A robot's mop pad must spin and also rise clear of rugs. This shaft does both: it slides through a turning gear and carries the pad's holder below.

Measure up from its lower end, pad on the floor.

- 0 to 7: the holder's hexagonal socket, 6.1 across flats. A magnet of 6 × 3 in its bottom has to hold the pad on, and the owner pulls it off by hand.
- From 8.75: a coil spring, 8.6 outside, pushes down with 3 N, or 6 N when raised. A DIN 6799 clip of size 4 bears it.
- 29.5 to 38.7: the gear's hexagonal bore, 6.12 across flats.
- 48.2: inside top of the lifting collar, whose hexagonal socket is 3 deep; an M3 × 6 screw through 2 mm holds it.

The shaft rises 10 and may sink 2. Torque reaches 0.3 N m. Dirty water wets the lower end. We build 600,000 a year.

Three sockets are hexagons of about 6 mm, so drawn hexagon bar, 6 mm across flats, already has the working shape. It is sawn to 48.2 mm and only its ends and groove are machined; no driving flat has to be milled.

The steel must resist dirty water and also be held by a magnet. Stainless 430 is ferritic and does both, while an austenitic grade would hardly be attracted. The lower end itself is the magnet's keeper, so the holder needs no catch.

The clip's groove, 4 mm in diameter and 0.75 mm wide, lies from 8 to 8.75 mm, just above the holder. It is the weakest section, and all the torque passes it: 16 × 0.3 N m / (π × 4³ mm³) = 24 MPa, which is low for this steel.

The top is tapped M3, 6 mm deep, of which the screw uses 4. Both ends are chamfered so that the shaft enters its sockets easily.

The model, in build123d:

```python
"""Mop spindle. Slides in the gear's hexagon on PTFE grease.

z counts from the floor, so the lower end, from which the brief measures, lies at z = 10.
"""

from build123d import *

LEAD_IN = 0.3
HEX = 6
SPINDLE_GROOVE, SPINDLE_THREAD = (4, 0.75), (3, 6, 9)  # for DIN 6799 4; M3, with its tapped and drilled depth
SPINDLE_Z = (10, 58.2)
CLIP_Z = 18


def disc(d, *centres):
    with BuildSketch() as sketch:
        with Locations(*(centres or [(0, 0)])):
            Circle(d / 2)
    return sketch.sketch


def hexagon(across_flats):
    with BuildSketch() as sketch:
        RegularPolygon(across_flats / 2, 6, major_radius=False)
    return sketch.sketch


def outline(*corners):
    """A polygon; a corner (x, y, r) is rounded."""
    points = [c[:2] for c in corners]
    if sum(a[0] * b[1] - a[1] * b[0] for a, b in zip(points, points[1:] + points[:1])) < 0:
        points.reverse()
    with BuildSketch() as sketch:
        Polygon(*points, align=None)
        for x, y, r in (c for c in corners if len(c) == 3):
            fillet(sketch.vertices().sort_by_distance((x, y, 0))[0], r)
    return sketch.sketch


def prisms(sketch, z0, z1, draft=0, on=Plane.XY):
    """Solids from z0 to z1 along the plane's normal; with draft they narrow toward z1."""
    solids = []
    for face in (f for s in (sketch if isinstance(sketch, list) else [sketch]) for f in s.faces()):
        solid = Solid.extrude(face.translate((0, 0, z0)), (0, 0, z1 - z0))
        if draft:
            sides = [f for f in solid.faces() if abs(f.normal_at().Z) < 0.01]
            solid = solid.draft(sides, Plane((0, 0, z0), z_dir=(0, 0, z1 - z0)), draft)
        solids.append(solid.moved(on.location))
    return solids


def pad(sketch, z0, z1, draft=0, on=Plane.XY):
    add(prisms(sketch, z0, z1, draft, on))


def pocket(sketch, z0, z1, draft=0, on=Plane.XY):
    add(prisms(sketch, z0, z1, draft, on), mode=Mode.SUBTRACT)


def lathe(*profile, at=(0, 0), mode=Mode.ADD):
    """Revolves corners (r, z) or (r, z, fillet) about an upright axis."""
    section = Plane.XZ.shift_origin((0, 0, 0)).location * outline(*profile).face()
    return revolve(section.translate((*at, 0)), Axis((*at, 0), (0, 0, 1)), mode=mode)


(low, high), (thread, tapped, drilled), r = SPINDLE_Z, SPINDLE_THREAD, HEX / 2 - LEAD_IN
with BuildPart() as spindle:
    pad(hexagon(HEX), *SPINDLE_Z)
    lathe((0, low), (r, low), (r + 1, low + 1), (r + 1, high - 1), (r, high), (0, high), mode=Mode.INTERSECT)
    pocket(disc(8) - disc(SPINDLE_GROOVE[0]), CLIP_Z, CLIP_Z + SPINDLE_GROOVE[1])
    pocket(disc(thread), high, high - tapped)
    pocket(disc(2.5), high, high - drilled)

result = spindle.part
```
